Above the drive deck of a small robot, a shelf is to carry the control electronics. Datum: middle of the shelf's place, x across the robot, y toward the hull's end.

- It rests on four posts with M4 threads in their tops, at x = ±72, y = ±32.
- A circuit board, 150 × 80 mm, is centred at x = −48. Its 3.2 mm holes are at ±70 and ±35 from its own middle. It must stand clear of the post screws' 2.2 mm heads.
- A network switch, 130 g, sits at x = 82, on M4 screws 36 mm to each side of that.
- The shelf goes in from above, through an opening that narrows to 262 mm. The hull's frame is 43 mm from the middle toward the end, and a chain runs 53 mm the other way.
- Dry, with shaking from rough ground.
- 150 a year.

The loads are slight, so the shelf is a flat sheet that serves mostly as a pattern of fixings. 5052 of 2.28 mm, laser cut and anodised, gives clinched hardware enough metal to hold in, and needs no bends.

At 256 × 84 mm it passes the 262 mm opening with 3 mm at each side, and stays 1 mm short of the frame's line and 11 mm short of the chain. The corners have a 6 mm radius.

Four 4.5 mm holes take the post screws. Two of these lie under the board, so the board stands on clinched standoffs, 10 mm long from the shelf's underside. That puts it 7.7 mm above the sheet, well over the screw heads. In return, the board has to come off before the shelf does. Clinch nuts hold the switch, so its screws can be turned from above with nobody reaching underneath.

The model, in CadQuery:

```python
"""Control tray."""

import cadquery as cq

THIN = 2.28
CLEAR = {3: 3.4, 4: 4.5, 5: 5.5, 6: 6.6, 8: 9, 10: 11}
PRESS_NUT = {4: (5.4, 7.9, 2), 5: (6.4, 8.7, 2), 6: (8.7, 11, 4), 8: (10.5, 12.7, 5.5)}  # shank, body, height
STANDOFF_HOLE = 4.2
TRAY = (256, 84)
TRAY_HOLES = [(x, y) for x in (-72, 72) for y in (-32, 32)]
EARS = {"Converter": 42, "Distribution block": 25, "Contactor": 29, "Network switch": 36, "Router": 50, "Inertial unit": 21,
        "Fuse holder": 16, "Antenna": 31, "Lidar interface": 44, "Depth camera": 52, "Range finder": 29, "Safety relay": 62, "Brake chopper": 47}
NETWORK_SWITCH_X = 82
BOARD_X = -48
BOARD_HOLES = [(x, y) for x in (-70, 70) for y in (-35, 35)]


def ears(unit, x=0, y=0):
    """Where the two screws of a bought unit stand."""
    return [(x + end * EARS[unit], y) for end in (-1, 1)]


BOARD_POSTS = [(BOARD_X + x, y) for x, y in BOARD_HOLES]

tray = (
    cq.Workplane("XY")
    .rect(*TRAY)
    .extrude(THIN)
    .edges("|Z")
    .fillet(6)
    .faces(">Z")
    .workplane(origin=(0, 0, 0))
    .pushPoints(TRAY_HOLES)
    .hole(CLEAR[4])
    .pushPoints(ears("Network switch", NETWORK_SWITCH_X))
    .hole(PRESS_NUT[4][0])
    .pushPoints(BOARD_POSTS)
    .hole(STANDOFF_HOLE)
)

result = tray
```
